A drawout breaker must trip itself whenever it stands between its fixed positions. This lever, on the breaker's left steel side, senses a ramp on the cradle and lifts the trip bar. Datum is its pivot, a 5.88 mm stud; sizes are in mm, forward and up.

- A 5 mm pin, 36 forward and 16.5 down, rides over the ramp, which runs 9.5 to 12.5 outside the breaker's side. The ramp's base is 20 below the pivot, its crests 14.9 below. It is of acetal, and its flanks slope 40° at the rear and 65° in front.
- A 4 mm pin, 70 forward and 39.7 up, reaches inward under the trip bar, whose underside is 42 up. It must lift the bar by about 7, against some 15 N.
- A second 5.88 stud, 22 forward and 2 up, is there to limit the swing.

A fixed guide passes 8 mm outside the breaker's side, and the lever itself must stay within that. 20,000 a year.

The ramp raises its pin by 4.1 mm, but the trip bar needs about 7. The lever therefore reaches 70 mm forward to the upper pin and only 36 to the lower. At a crest it has turned 6.4° and lifted the upper pin by 7.5 mm.

Both arms start from a 20 mm wide pad round the second stud. A slot there, 6.2 wide, lets the lever swing 7°, just more than the ramp asks. At rest the slot's end holds the lower pin 1 mm clear of the ramp's base, so it doesn't drag. The lever's weight lies ahead of the pivot and brings it back without a spring.

The forces are small: 15 N at the bar is 15 × 70/36 = 29 N on a crest. As the breaker is drawn out, the pin climbs the rear flank, whose push leans back and turns the lever on an arm of only 36 cos 40° − 16.5 sin 40° = 17 mm; friction of 0.2 leaves 10. There it is 15 × 70/10 = 105 N, which bends the lower pin with about 60 MPa. Mild steel is enough. The 5 mm thickness is for the two pins, which are pressed in and stand out 9 and 13 mm on opposite sides. It is blanked, its round holes are reamed, and it is zinc plated.

The part in build123d (millimetres):

```python
"""Position feeler. Its lower pin rides over the cradle's ramp, and its upper pin then holds the trip bar up, so that the breaker can't stay closed between positions.
The origin is the pivot, on the lever's outer face, with X to the rear, Y up and Z toward the breaker."""

from math import acos, atan2, cos, degrees, dist, radians, sin
from build123d import *

ADD, CUT = Mode.ADD, Mode.SUBTRACT
SIDES = (-1, 1)
RIGHT = (1, 0, 0)
REAR = (0, 1, 0)
UP = (0, 0, 1)
O = (0, 0)
DOWEL_FIT = 0.02  # a dowel's hole is reamed so much under


def polar(centre, radius, angle):
    return centre[0] + radius * cos(radians(angle)), centre[1] + radius * sin(radians(angle))


def bearing(start, end):
    return degrees(atan2(end[1] - start[1], end[0] - start[0]))


def swung(point, centre, angle):
    return polar(centre, dist(centre, point), bearing(centre, point) + angle)


def seen_from(origin, point):
    return point[0] - origin[0], point[1] - origin[1], *point[2:]


LEVER_T = 5
FEELER_PIVOT, FEELER, FEELER_TIP, FEELER_STOP, FEELER_SWING = (100, 215), (64, 198.5), (30, 254.7), (78, 217), 7


def disc(centre, diameter):
    with BuildSketch() as sketch:
        with Locations(centre):
            Circle(diameter / 2)
    return sketch.sketch


def arm(a, width_a, b, width_b=None):
    """Two round ends and their tangents: a link, a lever or a slot."""
    ra, rb, way = width_a / 2, (width_b or width_a) / 2, bearing(a, b)
    side = degrees(acos((ra - rb) / dist(a, b)))
    with BuildSketch() as sketch:
        with BuildLine():
            ThreePointArc(polar(a, ra, way + side), polar(a, ra, way + 180), polar(a, ra, way - side))
            ThreePointArc(polar(b, rb, way - side), polar(b, rb, way), polar(b, rb, way + side))
            for s in SIDES:
                Line(polar(a, ra, way + s * side), polar(b, rb, way + s * side))
        make_face()
    return sketch.sketch


def prism(sketches, axis, start, end, mode=ADD, draft=0, blend=0):
    """Extrudes a sketch, or a list of them, along an axis; with draft it narrows toward the end, and blend rounds that end's edges.
    Across X a sketch is (y, z), across Y (x, z), across Z (x, y)."""
    plane = {"X": Plane.YZ, "Y": Plane.XZ, "Z": Plane.XY}[axis].offset(-start if axis == "Y" else start)
    way = Vector({"X": RIGHT, "Y": REAR, "Z": UP}[axis]) * (end - start)
    solids = [Solid.extrude(plane * sketch.face(), way) for sketch in (sketches if isinstance(sketches, list) else [sketches])]
    if draft:
        neutral = Plane(plane.origin, z_dir=way)
        solids = [s.draft([f for f in s.faces() if abs(f.normal_at().dot(neutral.z_dir)) < 0.5], neutral, draft) for s in solids]
    if blend:
        solids = [s.fillet(blend, s.faces().sort_by(Axis(plane.origin, way))[-1].edges()) for s in solids]
    add(solids, mode=mode)


def blank(thickness, *sketches, mode=ADD):
    prism(list(sketches), "Z", 0, thickness, mode)


def pierce(thickness, *sketches):
    blank(thickness, *sketches, mode=CUT)


foot, tip, stop = (seen_from(FEELER_PIVOT, p) for p in (FEELER, FEELER_TIP, FEELER_STOP))
with BuildPart() as part:
    blank(LEVER_T, arm(O, 14, foot, 12), arm(O, 14, stop, 20), arm(stop, 20, foot, 12), arm(stop, 20, tip, 10))
    pierce(LEVER_T, disc(O, 6), disc(foot, 5 - DOWEL_FIT), disc(tip, 4 - DOWEL_FIT), arm(swung(stop, O, 0.4), 6.2, swung(stop, O, FEELER_SWING - 0.4)))

result = part.part
```
